A servo in a children's building set turns a limb through this piece, which joins the output shaft to ordinary blocks. Datum: the shaft's axis, z outward.

- Shaft: a 4.2 mm square from z = 14.3 to its tip at z = 20, with 0.6 mm corner radii and 0.55 degrees of taper. An M2 thread goes 5.2 mm into the tip.
- The servo's fixed front face lies at z = 14.
- Torque: 0.33 N m either way, without noticeable play.
- Blocks join on a 10 mm grid. The piece occupies x ±10, y ±10, z 20 to 30. It takes square 6.48 mm studs, 8 mm long, on its outer face and its four edges.
- It plugs into a neighbour at y = -5, z = 25, pointing toward -x, where the socket is 6.4 mm clear and 8.2 mm deep.
- Nothing may stand out past z = 30.
- Yearly need: 120,000.

The torque has to pass from a small steel square into plastic, so I give the square all the length there is. A 10 mm hub reaches from the block down to z = 14.3, which makes the seat 5.7 mm long. Less the lead-ins, 5.1 mm of it bears. At 0.33 N m the 3 mm flats press at 3 x 330 / (4 x 1.5² x 5.1) = 22 MPa at their ends, roughly half of ABS's yield. The hole is 0.02 mm over the shaft and has the same taper, which leaves under half a degree of play each way. An M2 screw holds the block down on the shaft's tip.

The screw's head must not stand out. It goes down a 5.2 mm well in the middle, where the webs between the sockets cross, and rests on a 1.5 mm floor. Four grooves in the hub thin the plastic beside the flats and leave it thick at the corners.

With the hub on one face, sockets can't open there. All four open outward and to one edge each, and the stud stands on an edge.

The part in build123d (millimetres):

```python
"""Driven block. The origin is the block's middle, at z = 25 in the brief; x here is the brief's -y, and y here is the brief's x."""

import math
from build123d import *

X, Y, Z = Vector(1, 0, 0), Vector(0, 1, 0), Vector(0, 0, 1)
DRAFT = 0.55  # degrees, in sockets, on the stud and hub, in the square hole and in the screw's well
GRID = 10
BLOCK = 2 * GRID
BLOCK_WALL, WALL = 1.8, 1.5  # of the block, and under the screw's head
EDGE_R = 0.5
SOCKET = GRID - 2 * BLOCK_WALL  # clear width between wall and ribs
RIB_R = 1
RIB_PITCH = 2.8
WINDOW_DEPTH = BLOCK_WALL + 0.1  # a window breaks through the drafted wall
GRIP = 0.08  # of a push fit, taken up by ribs or flats: twice the 0.02 + 0.02 to which the moulds are tuned there
STUD = SOCKET + GRIP
STUD_L = 8
STUD_R = 0.6
STUD_BORE = 3.8
LEAD_IN = 0.3


def drafted(outline, amount, taper):
    """A sketch extruded by amount; it narrows by taper degrees a side as it goes."""
    plane = outline.workplanes[0]
    with BuildPart() as prism:
        extrude(outline.sketch, amount=amount, dir=plane.z_dir)
        if taper:
            walls = [face for face in prism.faces() if abs(face.normal_at().dot(plane.z_dir)) < 0.5]
            draft(walls, Plane(plane.origin, z_dir=plane.z_dir * math.copysign(1, amount)), taper)
    return prism.part


def face_plane(cell, way):
    """The face of a grid cell that looks along way."""
    return Plane(cell + way * GRID / 2, x_dir=Y if abs(way.X) > 0.5 else X, z_dir=way)


def socket(cell, way, ribbed, depth, taper=DRAFT):
    """The room of a socket that opens along way. Each wall in ribbed stands back and carries two round ribs that grip the stud."""
    plane = face_plane(cell, way)
    sides = [Vector(round(side.dot(plane.x_dir)), round(side.dot(plane.y_dir))) for side in ribbed]
    with BuildPart() as room:
        with BuildSketch(plane, mode=Mode.PRIVATE) as outline:
            with Locations(sum(sides, Vector()) * RIB_R / 2):
                Rectangle(SOCKET + RIB_R * sum(abs(side.X) for side in sides), SOCKET + RIB_R * sum(abs(side.Y) for side in sides))
            for side in sides:
                with Locations(*[side * (SOCKET / 2 + RIB_R) + Z.cross(side) * k * RIB_PITCH / 2 for k in (-1, 1)]):
                    Circle(RIB_R, mode=Mode.SUBTRACT)
        add(drafted(outline, -depth, taper))
    return room.part


def window(cell, way, ribbed):
    """A second mouth of a socket, through the outer wall."""
    return socket(cell, way, ribbed, WINDOW_DEPTH, 0)


def stud(cell, way, length=STUD_L, lead=LEAD_IN):
    """A square stud on a cell's face, with its lead-in."""
    with BuildPart() as peg:
        with BuildSketch(face_plane(cell, way), mode=Mode.PRIVATE) as outline:
            RectangleRounded(STUD, STUD, STUD_R)
        add(drafted(outline, length, DRAFT))
        chamfer(peg.faces().sort_by(Axis(cell, way))[-1].edges(), lead)
    return peg.part


def stud_bore(cell, way, depth=WINDOW_DEPTH):
    """The hollow of a stud, down to depth under the cell's face."""
    with BuildPart() as bore:
        with BuildSketch(face_plane(cell, way).offset(STUD_L), mode=Mode.PRIVATE) as outline:
            Rectangle(STUD_BORE, STUD_BORE)
        add(drafted(outline, -STUD_L - depth, DRAFT))
    return bore.part


def cell_at(i, j, k=0):
    return Vector(i, j, k) * GRID / 2


HALF_CELLS = [(cell_at(-1, 1), Z, -X), (cell_at(1, -1), Z, X), (cell_at(1, 1), -Z, Y), (cell_at(-1, -1), -Z, -Y)]
STUDS = {
    "Half A": [(cell_at(1, -1), -Z), (cell_at(1, 1), Z)],
    "Half B": [(cell_at(1, 1), Z)],
    "Half C": [(cell_at(1, -1), -Y)],
    "Half D": [(cell_at(1, -1), -Y), (cell_at(-1, 1), Y)],
    "Cube": [(cell_at(-1, -1, -1), -Z)],
    "Wedge": [(cell_at(1, 1, 1), Z)],
}


def inner_walls(cell, way):
    """The walls of a cell that face the middle of its block, as seen along way."""
    return [axis * -math.copysign(1, cell.dot(axis)) for axis in (X, Y, Z) if abs(cell.dot(axis)) > 1 and abs(axis.dot(way)) < 0.5]


def half_block(kind, cells=HALF_CELLS):
    with BuildPart() as block:
        Box(BLOCK, BLOCK, GRID)
        fillet(block.edges(), EDGE_R)
        for cell, broad, edge in cells:
            add(socket(cell, broad, inner_walls(cell, broad), GRID - BLOCK_WALL), mode=Mode.SUBTRACT)
            add(window(cell, edge, inner_walls(cell, edge)), mode=Mode.SUBTRACT)
        for cell, way in STUDS[kind]:
            add(stud(cell, way))
            add(stud_bore(cell, way), mode=Mode.SUBTRACT)
    return block.part


def rod(d, z0, z1, at=(0, 0), taper=0):
    """A round post or core pin, d across at z0; with draft it narrows toward z1."""
    with BuildPart() as post:
        with BuildSketch(Plane.XY.offset(z0), mode=Mode.PRIVATE) as outline:
            with Locations(tuple(at)[:2]):
                Circle(d / 2)
        add(drafted(outline, z1 - z0, taper))
    return post.part


def bar(x0, x1, y0, y1, z0, z1, taper=0, radius=0):
    """A rib, pad or pocket, to size at z0; with draft it narrows toward z1."""
    with BuildPart() as rib:
        with BuildSketch(Plane.XY.offset(z0), mode=Mode.PRIVATE) as outline:
            with Locations(((x0 + x1) / 2, (y0 + y1) / 2)):
                Rectangle(abs(x1 - x0), abs(y1 - y0))
            if radius:
                fillet(outline.vertices(), radius)
        add(drafted(outline, z1 - z0, taper))
    return rib.part


SERVO_FRONT = 14
END_BLOCK_AT = 25
HUB_D, HUB_GAP = 10, 0.3
CLEAR_D = 2.2
DRIVE_SQUARE = 4.2
END_CELLS = [(cell, Z, edge) for cell, _, edge in HALF_CELLS]  # an end block's four sockets all open outward
HEAD_ROOM = 5.2  # for a screw head, where the webs cross
DRIVEN_HUB_L = END_BLOCK_AT - GRID / 2 - SERVO_FRONT - HUB_GAP


def drive_square(z0, z1, play=0, taper=DRAFT):
    half = (DRIVE_SQUARE + play) / 2
    return bar(-half, half, -half, half, z0, z1, taper, 0.6 + play / 2)


mouth = -GRID / 2 - DRIVEN_HUB_L
with BuildPart() as block:
    add(half_block("Half C", END_CELLS))
    with BuildSketch(Plane.XY.offset(-GRID / 2), mode=Mode.PRIVATE) as outline:
        Circle(HUB_D / 2)
        with PolarLocations(HUB_D / 2, 4):
            Rectangle(3, 1.1, mode=Mode.SUBTRACT)
    add(drafted(outline, -DRIVEN_HUB_L, DRAFT))
    add([drive_square(mouth, -GRID / 2, 0.02), drive_square(mouth, mouth + LEAD_IN + 0.1, 2 * LEAD_IN, 45)], mode=Mode.SUBTRACT)
    add([rod(CLEAR_D, -GRID / 2, 0), rod(HEAD_ROOM, GRID / 2, WALL - GRID / 2, taper=DRAFT)], mode=Mode.SUBTRACT)

result = block.part
```
